The base of a robot family ends in this plate, and every upper unit bolts onto it. Uppers are changed on site.

Datum: the plate's centre, x forward.

- Four posts below, 36 x 16 mm, with M8 threads at (105, ±185) and (-137, ±152).
- Upper unit: a flat 6 mm plate that lies on top, held by six M6 x 12 screws on a 350 mm circle, the first at 30°, and located by two 6 mm dowels at (±175, 0).
- Cable tubes 11.9 mm across rise through it at (-123.5, ±144).
- A plastic shell hangs below on four M4 screws at (±100, ±70). The inside of its wall is at radius 251 mm, with a 7.5 mm inner corner.
- Load: 500 N down, and 75 Nm of overturning.
- Indoors, with spills. 120 a year.

The upper unit needs a flat seat, so no screw head may stand above the plate. The M8 screws into the posts are therefore countersunk. Their heads go 4.5 mm deep, and 6 mm plate leaves 1.5 mm under them.

The same 6 mm gives the M6 module threads one diameter of length, which an M6 x 12 screw just fills after passing the upper's plate. The 75 Nm moment pulls 4 x 75 / (6 x 0.35) = 143 N on the worst screw, so threads in aluminium are enough and the plate needs no nuts.

The outline is a disc of 243.5 mm radius, which ends where the shell's inner corner begins. It is laser-cut. Dowel holes, countersinks and threads are then made in a jig, so that any upper fits any base. The cable holes are 12.5 mm, clear of the tubes. Black anodising protects it from spills.

The part in CadQuery (millimetres):

```python
"""Top plate."""

import math
import cadquery as cq

POST_AT = [(106, 174, 96), (-127, 146, 150)]  # x and y of each left post's middle, and the heading of its blade, the 36 mm side
POST_SCREW_X = 11.5
POST_BORE_X = -4
POST_BORE = 12
TOP_R = 243.5
TOP_T = 6
MODULE_R = 175
MODULE_SCREWS = 6
MODULE_DOWEL = 6
DISH_FIX = (100, 70)
CLEAR = {3: 3.4, 4: 4.5, 5: 5.5, 6: 6.6, 8: 9}
SUNK_HEAD = 2.24  # ISO 10642, times the thread
SIDES = (1, -1)  # left, right


def sin(degrees):
    return math.sin(math.radians(degrees))


def cos(degrees):
    return math.cos(math.radians(degrees))


def polar(radius, degrees, about=(0, 0)):
    return about[0] + radius * cos(degrees), about[1] + radius * sin(degrees)


def pair(x, y):
    """A place and its twin on the other side."""
    return [(x, y), (x, -y)]


def four(x, y, about=(0, 0)):
    return [(about[0] + i * x, about[1] + j * y) for i in SIDES for j in SIDES]


def on_posts(x, posts=POST_AT):
    """The same spot on each post, x along its blade."""
    return [spot for px, py, heading in posts for spot in pair(*polar(x, heading, (px, py)))]


MODULE_HOLES = [polar(MODULE_R, 30 + k * 360 / MODULE_SCREWS) for k in range(MODULE_SCREWS)]
MODULE_DOWELS = [(MODULE_R, 0), (-MODULE_R, 0)]
POST_WAYS = on_posts(POST_BORE_X, POST_AT[1:])  # cables rise in the rear posts


plate = (
    cq.Workplane("XY")
    .circle(TOP_R)
    .extrude(TOP_T)
    .faces(">Z")
    .workplane(origin=(0, 0, TOP_T))
    .pushPoints(on_posts(POST_SCREW_X))
    .cskHole(CLEAR[8], SUNK_HEAD * 8, 90)
    .pushPoints(POST_WAYS)
    .hole(POST_BORE + 0.5)
    .pushPoints(MODULE_HOLES)
    .hole(6)
    .pushPoints(MODULE_DOWELS)
    .hole(MODULE_DOWEL)
    .pushPoints(four(*DISH_FIX))
    .hole(4)
)

result = plate
```
